- Sits where cables leave a hollow reducer and enter a robot's forearm. It steadies the end of a fixed steel liner and centres the forearm's hub on the reducer.
- Datum: the reducer's output face, positive toward the forearm.
- Output: recess 40 mm across and 2 mm deep. It turns with the hub at up to 425°/s.
- Inside it a 35 mm shaft end stands 1 mm proud of the face, spinning at 3,500 rpm. Nothing may touch it.
- Hub: 40 mm bore, 15.1 mm deep.
- Liner: 28 mm outside, 26 mm inside. It does not turn, and ends at +8.5 mm.
- Cables slide and twist through. No grease can be added later.
- 800 a year.

This ring turns with the hub while the liner stands still inside it, so it is a dry plain bearing. The surface speed is low: 7.4 rad/s × 14 mm = 0.1 m/s. Acetal runs on steel without grease, and I turn it from rod.

The outside is 40 mm less 0.04 of play, from −2 to +15 mm. It fills both the recess and the hub's bore, and so lines them up.

Inside there are three steps. The first is 36.5 mm, up to +2 mm, which leaves 0.75 mm round the spinning shaft end and 1 mm ahead of it. The second is 28.2 mm and carries the liner. The third is 26 mm from +9 mm on. Its shoulder keeps the liner in with 0.5 mm of end play, and its bore continues the liner's without a step. A 2 mm chamfer at the exit spares the cables.

The part in build123d (millimetres):

```python
"""Liner bush. Z points toward the forearm and counts from the seat of the reducer's flange, so the output face lies at Z = 21."""

import math
from collections import namedtuple
from build123d import *

PLAY = 0.04  # comes off a spigot that slides into its H7 bore
PITCH = {3: 0.5, 4: 0.7, 5: 0.8, 6: 1, 8: 1.25, 10: 1.5, 12: 1, 16: 2, 32: 1.5, 36: 1.5}  # by thread: coarse, but for M12, M32 and M36, which are fine
Wave = namedtuple("Wave", "ratio flange flange_t pcd screw count body back out hub hub_pcd hub_screw hub_count bore shaft end end_d end_pcd")
ROLL_REDUCER = Wave(50, 115, 9, 102, 4, 12, 90, 27.5, 21, 76, 57, 4, 12, 29, 35, 33.5, 42, 35.5)
WAVE_RECESS = (5, 2)  # in the output face: so much wider than the shaft, and its depth
WAYS = {"+X": Vector(1, 0, 0), "-X": Vector(-1, 0, 0), "+Y": Vector(0, 1, 0), "-Y": Vector(0, -1, 0), "+Z": Vector(0, 0, 1), "-Z": Vector(0, 0, -1)}
ORIGIN = (0, 0, 0)


def plane(at, up):
    return Plane(origin=at, x_dir=WAYS["+Y" if up[1] == "X" else "+X"], z_dir=WAYS[up])


def polar(r, angle):
    return r * math.cos(math.radians(angle)), r * math.sin(math.radians(angle))


def contour(circles, inset=0):
    """An outline of arcs (x, y, r), anticlockwise, joined by their tangents; a negative radius is a hollow."""
    arcs = [(Vector(x, y), r - inset) for x, y, r in circles]
    if len(arcs) == 1:
        with BuildSketch() as disc:
            with Locations(arcs[0][0]):
                Circle(arcs[0][1])
        return disc.sketch
    tangents = []
    for (a, ra), (b, rb) in zip(arcs, arcs[1:] + arcs[:1]):
        heading = math.atan2((b - a).Y, (b - a).X) + math.asin((ra - rb) / (b - a).length)
        outward = Vector(math.sin(heading), -math.cos(heading))
        tangents.append((a + outward * ra, b + outward * rb))
    with BuildSketch() as outline:
        with BuildLine():
            for (start, end), (following, _) in zip(tangents, tangents[1:] + tangents[:1]):
                Line(start, end)
                TangentArc(end, following, tangent=end - start)
        make_face()
    return outline.sketch


def oblong(size, r, at=(0, 0)):
    """The corner arcs of a rounded rectangle."""
    return [(at[0] + i * (size[0] / 2 - r), at[1] + j * (size[1] / 2 - r), r) for i, j in ((-1, -1), (1, -1), (1, 1), (-1, 1))]


def slab(circles, levels, on=Plane.XY):
    """An outline lofted through levels (height, inset): draft and chamfers of a cast body."""
    with BuildPart() as body:
        for height, inset in levels:
            with BuildSketch(on.offset(height)):
                add(contour(circles, inset))
        loft(ruled=True)
    return body.part


def broken(profile):
    """The corners (r, z) of a half section that is given as (diameter, z) or (diameter, z, chamfer)."""
    points, corners = [Vector(p[0] / 2, p[1]) for p in profile], []
    for k, (given, point) in enumerate(zip(profile, points)):
        ends = [point + (other - point).normalized() * given[2] for other in (points[k - 1], points[(k + 1) % len(points)])] if len(given) > 2 else [point]
        corners += [(end.X, end.Y) for end in ends]
    return corners


def turned(profile, at=ORIGIN, up="+Z"):
    """A half section revolved about an axis."""
    on = plane(at, up)
    with BuildPart() as body:
        with BuildSketch(Plane(on.origin, on.x_dir, -on.y_dir)):
            with BuildLine():
                Polyline(*broken(profile), close=True)
            make_face()
        revolve(axis=Axis(on.origin, on.z_dir))
    return body.part


def block(size, r, z0, z1, at=ORIGIN, up="+Z", draft=0):
    """A rounded block of that size at z1 that widens toward z0 by its draft."""
    return slab(oblong(size, r), [(z0, -abs(z1 - z0) * math.tan(math.radians(draft))), (z1, 0)], plane(at, up))


def half_tooth(module, teeth, shift, backlash, r):
    """Half the angle that a 20 degree involute tooth takes at radius r."""
    pressure, pitch_r = math.radians(20), module * teeth / 2
    local = math.acos(min(pitch_r * math.cos(pressure) / r, 1))
    thickness = module * (math.pi / 2 + 2 * shift * math.tan(pressure)) - backlash
    return math.degrees(thickness / (2 * pitch_r) + math.tan(pressure) - pressure - math.tan(local) + local)


def cut_teeth(gear):
    """Hobs the part being built; a gap lies on +X."""
    module, teeth, shift, backlash, start, end = gear
    root, tip = module * (teeth / 2 + shift - 1.25), module * (teeth / 2 + shift + 1.1)
    foot = max(module * teeth / 2 * math.cos(math.radians(20)), root)
    flank = [polar(r, 180 / teeth - half_tooth(module, teeth, shift, backlash, r)) for r in (foot, (foot + tip) / 2, tip)]
    floor = polar(root, 180 / teeth - half_tooth(module, teeth, shift, backlash, foot))
    with BuildSketch() as gap:
        with BuildLine():
            ThreePointArc(*flank)
            if foot > root:
                Line(floor, flank[0])
            mirror(about=Plane.XZ)
            Line(floor, (floor[0], -floor[1]))
            Polyline(flank[2], (tip + module, 0), (flank[2][0], -flank[2][1]))
        make_face()
    with BuildSketch(Plane.XY.offset(start)) as gaps:
        with PolarLocations(0, teeth):
            add(gap.sketch)
    extrude(gaps.sketch, end - start, dir=(0, 0, 1), mode=Mode.SUBTRACT)


DRILL_POINT, JOBBER_POINT = 0.18, 0.3  # of the diameter: at 140 degrees, and at 118 on the drill press and before a reamer
LEAD_IN = 0.6


def tap_drill(thread):
    return round(thread - PITCH[thread] + 0.001, 1)


def ream_drill(d):
    return round(d - 0.1, 1)


def cutter(cut):
    """What a feature takes away, at the origin."""
    d, low, top = cut.size, -cut.depth, cut.over
    if cut.kind in ("face", "pocket"):
        return block(cut.size, cut.r or 0.5, low, top)
    if cut.kind in ("slot", "slit"):
        with BuildPart() as slot:
            with BuildSketch(Plane.XY.offset(low)):
                SlotOverall(max(d), min(d), rotation=90 * (d[1] > d[0]))
            extrude(amount=top - low)
        return slot.part
    if cut.kind == "track":
        with BuildPart() as track:
            with BuildSketch(Plane.XY.offset(low)):
                add(contour(cut.path, -d / 2))
                add(contour(cut.path, d / 2), mode=Mode.SUBTRACT)
            extrude(amount=top - low)
        return track.part
    if cut.kind == "edge":
        side = -1 if cut.mouth else 1
        tip = side * (d + low)
        bevel, wall = slab(cut.path, [(low, tip), (top, side * (d + top))]), slab(cut.path, [(low, tip - side * d), (top, tip - side * d)])
        with BuildPart() as edge:
            add(bevel if cut.mouth else wall)
            add(wall if cut.mouth else bevel, mode=Mode.SUBTRACT)
        return edge.part
    if cut.kind == "tap" and not cut.through:
        core, end = tap_drill(d), low - 3 * PITCH[d]
        return turned([(0, top), (d, top), (d, low), (core, low), (core, end), (0, end - DRILL_POINT * core)])
    if cut.kind == "ream" and not cut.through:
        core, end = ream_drill(d), low - cut.short
        return turned([(0, top), (d, top), (d, low), (core, low), (core, end), (0, end - JOBBER_POINT * core)])
    if cut.island:
        return turned([(cut.island - 2 * LEAD_IN, top), (d, top), (d, low), (cut.island, low), (cut.island, -LEAD_IN)])
    mouth = [(d + 2 * LEAD_IN, 0), (d, -LEAD_IN)] if cut.fit else [(d, top)]
    return turned([(0, mouth[0][1]), *mouth, (d, low), (0, low - cut.point * d * (cut.kind == "drill" and not cut.through))])


def machine(cuts):
    """Cuts the features into the part being built."""
    if cuts:
        add([place * tool for cut in cuts for tool in cutter(cut).solids() for place in cut.seats()], mode=Mode.SUBTRACT)


LINER_SEAT = 28.2


def cut_groove(groove):
    add(turned([(groove.d, groove.start), (2 * groove.d, groove.start), (2 * groove.d, groove.end), (groove.d, groove.end)]), mode=Mode.SUBTRACT)


BUSH_D, BUSH_START, BUSH_STEP, BUSH_END = ROLL_REDUCER.shaft + WAVE_RECESS[0], ROLL_REDUCER.out - WAVE_RECESS[1], 30, 36
LINER_D = 28
LINER_WALL = 1
LINER_BUSH = [(36.5, BUSH_START), (BUSH_D - PLAY, BUSH_START, 0.4), (BUSH_D - PLAY, BUSH_END, 0.6), (LINER_D - 2 * LINER_WALL, BUSH_END, 2), (LINER_D - 2 * LINER_WALL, BUSH_STEP), (LINER_SEAT, BUSH_STEP),
              (LINER_SEAT, ROLL_REDUCER.out + 2, 0.8), (36.5, ROLL_REDUCER.out + 2)]
profile = LINER_BUSH
cuts = ()
teeth = None
groove = None
back_groove = None

with BuildPart() as piece:
    add(turned(profile))
    for band in filter(None, (groove, back_groove)):
        cut_groove(band)
    if teeth:
        cut_teeth(teeth)
    machine(cuts)

result = piece.part
```
